Behind the rear door of a mobile charger the gun's cable hangs on two hooks. This cross member holds them between two posts of the welded frame.

- The posts are 40 mm square, and their inner faces are 730 mm apart.
- Each hook is a 16 mm round steel rod, level, 90 mm left or right of the middle and at mid-height. It runs from 44 mm in front of the member's rear face to 160 mm behind it.
- A sheet-metal wall lies flat against the rear face.
- The cable weighs about 9 kg, but someone may pull down on each hook with 500 N.
- Dry cabinet, with damp air when the door is open.
- 200 a year.

A hook pulled down at its tip twists the member as well as bending it: the twist is 500 N × 180 mm = 90 N m. A closed section suits that. Square tube of 40 × 40 × 2 in S235 matches the posts' width, and its flat rear face backs the wall. With both hooks pulled, each half carries 90 N m, and the shear is 90,000 / (2 × 38² × 2) = 16 MPa.

The tube is sawn square to 730 mm to fit between the posts, where it is welded.

Each hook passes through both walls in 16.2 mm holes, drilled in one go in a jig so that they line up. The two walls hold the rod level before it is welded and take its tilting moment as a pair of forces. The rod comes out 4 mm in front of the tube, enough for a weld there. The tube is powder coated with the frame.

CAD program (build123d, mm):

```python
"""Hook tube, about its middle: z runs along it to the charger's left, x points to the rear and y up."""

from build123d import *

SIDES = (1, -1)  # left and right of the middle, along z
PACK_SLEEVE_D = 16
TUBE = 40
FRAME_X = 385
TUBE_WALL = 2
HOOK_AT = (90, 1330)
HOOK_HOLE = 16.2
X = Vector(1, 0, 0)
Y = Vector(0, 1, 0)


def rod(d, start, way, length):
    return Solid.make_cylinder(d / 2, length, Plane(Vector(start), z_dir=Vector(way)))


def drill(d, starts, way, depth):
    """Holes from each start along a way."""
    add([rod(d, p, way, depth) for p in starts], mode=Mode.SUBTRACT)


def outline(points, radius=0):
    """A polygon with round corners; a point may carry a radius of its own."""
    turn = sum(a[0] * b[1] - a[1] * b[0] for a, b in zip(points, [*points[1:], points[0]]))
    face = Face(Wire.make_polygon([p[:2] for p in (points if turn > 0 else points[::-1])]))
    for p in points:
        if r := (p[2] if len(p) > 2 else radius):
            face = face.fillet_2d(r, [face.vertices().sort_by_distance((*p[:2], 0))[0]])
    return face


def oblong(w, h, radius=0, x=0, y=0):
    return outline([(x - w / 2, y - h / 2), (x + w / 2, y - h / 2), (x + w / 2, y + h / 2), (x - w / 2, y + h / 2)], radius)


def tube(w, h, wall, length):
    """A length of hollow section along z, about its middle."""
    extrude(oblong(w, h, 2 * wall), amount=length / 2, both=True)
    extrude(oblong(w - 2 * wall, h - 2 * wall, wall), amount=length / 2, both=True, mode=Mode.SUBTRACT)


HALF = TUBE / 2
FRAME_IN = FRAME_X - HALF


def square_tube(length, across=(), hole=PACK_SLEEVE_D, offset=0, wall=TUBE_WALL):
    """Frame tube, with holes for the sleeves of bolts at these places along it."""
    with BuildPart() as member:
        tube(TUBE, TUBE, wall, length)
        if across:
            drill(hole, [(0, -TUBE, z - offset) for z in across], Y, 2 * TUBE)
    return member.part


def make_cross_tube():
    return square_tube(2 * FRAME_IN)


with BuildPart() as member:
    add(make_cross_tube())
    drill(HOOK_HOLE, [(-TUBE, 0, s * HOOK_AT[0]) for s in SIDES], X, 2 * TUBE)

result = member.part
```
